Two drawer cassettes in a machine cabinet need a support at their rear ends. Take x from the drawers' centre line and z from the floor. An upright's front face lies behind the cassettes' backs by the support's own thickness and spans x = -116 to -76 mm. Four angle runners end at the support, at x = -97 to -72 and 71 to 96, with undersides at z = 306 and 504 and legs 25 mm high. Each cassette is held from behind at x = -45 and 65, at z = 347 and 545, by 4.2 mm screws. A loaded drawer weighs 20 kg, and a hard shove pushes back with 50 N. We need 200 a year.

Only one side has an upright, so the support is a plate that reaches sideways from it. Laser-cut DC01 does this flat, 216 x 300 mm, welded to the upright and to the runners' ends. It spans z = 295 to 595, which takes in all four runners.

Weight acts in the plate's own plane, where 300 mm of depth makes stress negligible. The shove sets the thickness, if I do not count on the runners' help. At the far screws, 141 mm from the upright, 50 N bends a 3 mm plate by 50 x 141³ / (3 x 210,000 x 675) = 0.33 mm. At 1.5 mm it would be eight times that, about 2.6 mm, and the runners would have to take the shove.

Four 4.5 mm holes let the screws pass from behind into the cassettes.

The part in build123d (millimetres):

```python
"""Drawer wall. x = 0 is the drawers' centre line, y = 0 the face toward the cassettes, z = 0 the plate's lower edge, 295 mm above the floor."""

from collections import namedtuple
from build123d import *

FRONT = (0, -1, 0)
CUT = Mode.SUBTRACT
CLEAR = {3: 3.4, 4: 4.5, 5: 5.5, 6: 6.6, 8: 9}  # ISO 273 clearance holes
DRILL_POINT = 0.3  # height of a 118 degree point, in diameters
Holes = namedtuple("Holes", "mouths way d depth pitch blind recess sink reamed", defaults=(0, False, None, 0, False))


def clearance(mouths, way, size, depth, **more):
    return Holes(mouths, way, CLEAR[size], depth, **more)


def about(size, middle=0):
    """The span of that size about a middle."""
    return middle - size / 2, middle + size / 2


def grid(xs, ys, zs):
    return [(x, y, z) for x in xs for y in ys for z in zs]


SKIN = 1.5
CAB_LEFT = -555
LEFT_PEDESTAL_W = 235
DRAWER_X = CAB_LEFT + LEFT_PEDESTAL_W / 2
DRAWER_Z = (505, 307)
CASE_SCREW_X, CASE_SCREW_Z = about(110, 10), 40
DRAWER_WALL_T, DRAWER_WALL_REACH, DRAWER_WALL_Z = 3, 100, (295, 595)
DRAWER_WALL_HOLES = clearance(grid(CASE_SCREW_X, [DRAWER_WALL_T], [z + CASE_SCREW_Z - DRAWER_WALL_Z[0] for z in DRAWER_Z]), FRONT, 4, DRAWER_WALL_T)


def block(xs, ys, zs, mode=Mode.ADD):
    """A box between three spans."""
    with Locations((sum(xs) / 2, sum(ys) / 2, sum(zs) / 2)):
        Box(abs(xs[1] - xs[0]), abs(ys[1] - ys[0]), abs(zs[1] - zs[0]), mode=mode)


def outline(corners, radius=0):
    with BuildSketch() as sketch:
        Polygon(*corners, align=None)
        if radius:
            fillet(sketch.vertices(), radius)
    return sketch.sketch


def turned(*profile, mode=Mode.ADD):
    """Revolves a profile of (diameter, z) about the z axis."""
    revolve(Plane.XZ * outline([(d / 2, z) for d, z in profile]), Axis.Z, mode=mode)


def drill(*patterns):
    """Cuts patterns of holes. A blind thread is drilled three pitches deeper, and blind holes end in the drill's point."""
    for h in patterns:
        core, deep = h.d - h.pitch, h.depth + 3 * h.pitch
        mouth = [(h.d, 0)]
        if h.recess:
            mouth = [(h.recess[0], 0), h.recess, (h.d, h.recess[1])]
        if h.sink:
            mouth = [(h.sink, 0), (h.d, (h.sink - h.d) / 2)]
        pilot = [(core, h.depth), (core, deep)] if h.pitch else []
        floor = [*pilot, (0, deep + DRILL_POINT * core)] if h.blind else [(0, h.depth)]
        with BuildPart(mode=Mode.PRIVATE) as tool:
            turned((0, 0), *mouth, (h.d, h.depth), *floor)
        with Locations(*[Plane(at, z_dir=h.way) for at in h.mouths]):
            add(tool.part, mode=CUT)


def slab(xs, ys, zs, *holes):
    with BuildPart() as part:
        block(xs, ys, zs)
        drill(*holes)
    return part.part


result = slab((CAB_LEFT + SKIN - DRAWER_X, DRAWER_WALL_REACH), (0, DRAWER_WALL_T), (0, DRAWER_WALL_Z[1] - DRAWER_WALL_Z[0]), DRAWER_WALL_HOLES)
```
